Design the hub for the large wheels of a toy tank; we need 80,000 a year. All depths are from the hub's visible face, inwards.

The 2 mm steel axle ends 5 mm deep, and its last 2 mm or so are knurled. Pupils push the hub on by hand, and it must stop at the right depth. At 15.5 mm a loose spacer, 6 mm in diameter with a 2.3 mm bore, runs against the hub.

A rubber tyre snaps on from the inner side. Its bore is 25.8 mm unstretched. Near the front it opens to 28.6 mm, with a groove of 29.6 mm between 1.2 and 2 mm deep. Three keyways, 1.2 mm wide and cut to 13.8 mm from the axis, run from 2 to 4.5 mm deep.

At a stall the hub may have to pass 0.08 N m. The track pulls the wheel sideways to its axle with about 5 N. The face should look like a spoked road wheel.

Polypropylene suits a hub that is pressed on and snapped into: it yields without cracking. At this volume it is injection moulded, with 1° of draft on rim, boss and ribs, 0.6° in the bore's guide, and the gate at the edge that the tyre hides. Walls no deeper than 2.5 mm are straight.

A knurled tip needs grip only where it is knurled. The bore is therefore 1.9 mm for just 2.5 mm of length, then opens from 2.05 to 2.2 mm as a guide. That keeps the push within a palm's strength; I estimate 85 N. Both the push and the grip at a stall need a test. The bore is blind, so the axle's tip sets the depth.

The rim is 26.6 mm, stretching the tyre 3 %. A 0.5 mm bead round the rear edge of the face holds it, and three keys drive it: 0.08 N m at 13.5 mm is 2 N a key.

The 2 mm face has six windows, leaving 3 mm spokes. Ribs 1.2 mm thick behind the spokes rise along the boss as far as it grips the axle. A shallow hexagon marks the centre.

The part in CadQuery (millimetres):

```python
"""End hub."""

import math
import cadquery as cq

DRAFT = 1
END_FACE_Y = 59
HUB_BOSS_Y = 43.5  # where the boss meets the loose spacer; like END_FACE_Y, measured from the tank's middle
END_HUB = dict(face=28.6, rim=26.6, rim_depth=15, window=(6.2, 11.8), spoke=3, holes=(4.1, 1.3), y=END_FACE_Y)
SPOKES, HUB_FACE_T, HUB_WALL, HUB_BOSS_D, HUB_RIB = 6, 2, 1.4, 4.6, (1.2, 2)
CAP_MARK = (2.2, 1.7, 0.4)  # groove round the hub's centre: outer and inner radius, depth
BEAD_H, BEAD_T = 0.5, 0.8  # bead round the hub's face that the tyre snaps over
TYRE_SEAT = 2.5  # straight band of the rim that grips the tyre
TYRE_KEYS, TYRE_KEY = 3, (1.2, 1.2, TYRE_SEAT)  # keys on that band that drive the tyre
AXLE_D = 2
AXLE_L = 108
AXLE_CHAMFER = 0.3
PRESS_BORE, HUB_GRIP, HUB_GUIDE = 1.9, 2.5, (2.05, 2.2)


def sin(degrees):
    return math.sin(math.radians(degrees))


def cos(degrees):
    return math.cos(math.radians(degrees))


def polar(radius, degrees):
    return radius * cos(degrees), radius * sin(degrees)


def lean(depth):
    """How far a moulded wall of this depth leans."""
    return depth * math.tan(math.radians(DRAFT))


def turned(points):
    """A profile of (radius, z) points revolved about the Z axis."""
    return cq.Workplane("XZ").polyline(points).close().revolve(360, (0, 0, 0), (0, 1, 0))


def spoked_hub(face, rim, rim_depth, window, spoke, holes, y):
    """A hub with its face on z = 0: six windows, a rim for the tyre and a blind boss that presses on the axle."""
    half_pitch = 180 / SPOKES
    inner_y = (window[0] * sin(half_pitch) - spoke / 2) / cos(half_pitch)
    outer_x, outer_y = polar(window[1], half_pitch - math.degrees(math.asin(spoke / 2 / window[1])))
    opening = (
        cq.Workplane("XY")
        .moveTo(window[0], -inner_y)
        .lineTo(outer_x, -outer_y)
        .threePointArc((window[1], 0), (outer_x, outer_y))
        .lineTo(window[0], inner_y)
        .close()
        .extrude(-HUB_FACE_T)
        .edges("|Z")
        .fillet(0.8)
    )

    seat, depth, floor = HUB_FACE_T + TYRE_SEAT, y - HUB_BOSS_Y, y - AXLE_L / 2
    low, high = HUB_FACE_T + HUB_RIB[1], floor + HUB_GRIP

    # behind the spokes; they rise along the boss as far as it grips the axle
    rib = (
        cq.Workplane("XY", origin=(0, 0, -HUB_FACE_T))
        .rect(rim - HUB_WALL, HUB_RIB[0])
        .extrude(HUB_FACE_T - high, taper=DRAFT)
        .cut(turned([(AXLE_D, -high), (window[0], -low), (rim, -low), (rim, -depth), (AXLE_D, -depth)]))
    )

    hub = turned([
        (0, 0),
        (face / 2, 0),
        (face / 2, BEAD_T - HUB_FACE_T),
        (face / 2 + BEAD_H, BEAD_T - HUB_FACE_T),
        (face / 2 + BEAD_H, -HUB_FACE_T),
        (rim / 2, -HUB_FACE_T),
        (rim / 2, -seat),
        (rim / 2 - lean(rim_depth - seat), -rim_depth),
        (rim / 2 - HUB_WALL + lean(rim_depth), -rim_depth),
        (rim / 2 - HUB_WALL, -HUB_FACE_T),
        (HUB_BOSS_D / 2, -HUB_FACE_T),
        (HUB_BOSS_D / 2 - lean(depth), -depth),
        (0, -depth),
    ])
    for k in range(SPOKES // 2):
        hub = hub.union(rib.rotate((0, 0, 0), (0, 0, 1), (2 * k + 1) * half_pitch))

    keys = (
        cq.Workplane("XY", origin=(0, 0, -HUB_FACE_T))
        .polarArray(rim / 2 - 0.1, 0, 360, TYRE_KEYS)
        .rect(*TYRE_KEY[:2])
        .extrude(-TYRE_KEY[2])
    )
    hub = hub.union(keys)

    for k in range(SPOKES):
        hub = hub.cut(opening.rotate((0, 0, 0), (0, 0, 1), 2 * k * half_pitch))
    hub = hub.cut(
        cq.Workplane("XY").polarArray(holes[0], 0, 360, SPOKES).circle(holes[1] / 2).extrude(-HUB_FACE_T)
    )

    outer, inner = (
        [polar(radius / cos(half_pitch), (2 * k + 1) * half_pitch) for k in range(SPOKES)]
        for radius in CAP_MARK[:2]
    )
    mark = cq.Workplane("XY").polyline(outer).close().polyline(inner).close().extrude(-CAP_MARK[2])
    hub = hub.cut(mark)

    # grip, guide and lead-in of the bore
    bore = turned([
        (0, -floor),
        (0, -depth),
        (HUB_GUIDE[1] / 2 + AXLE_CHAMFER, -depth),
        (HUB_GUIDE[1] / 2, AXLE_CHAMFER - depth),
        (HUB_GUIDE[0] / 2, -floor - HUB_GRIP - AXLE_CHAMFER),
        (PRESS_BORE / 2, -floor - HUB_GRIP),
        (PRESS_BORE / 2, -floor),
    ])
    return hub.cut(bore)


result = spoked_hub(**END_HUB)
```
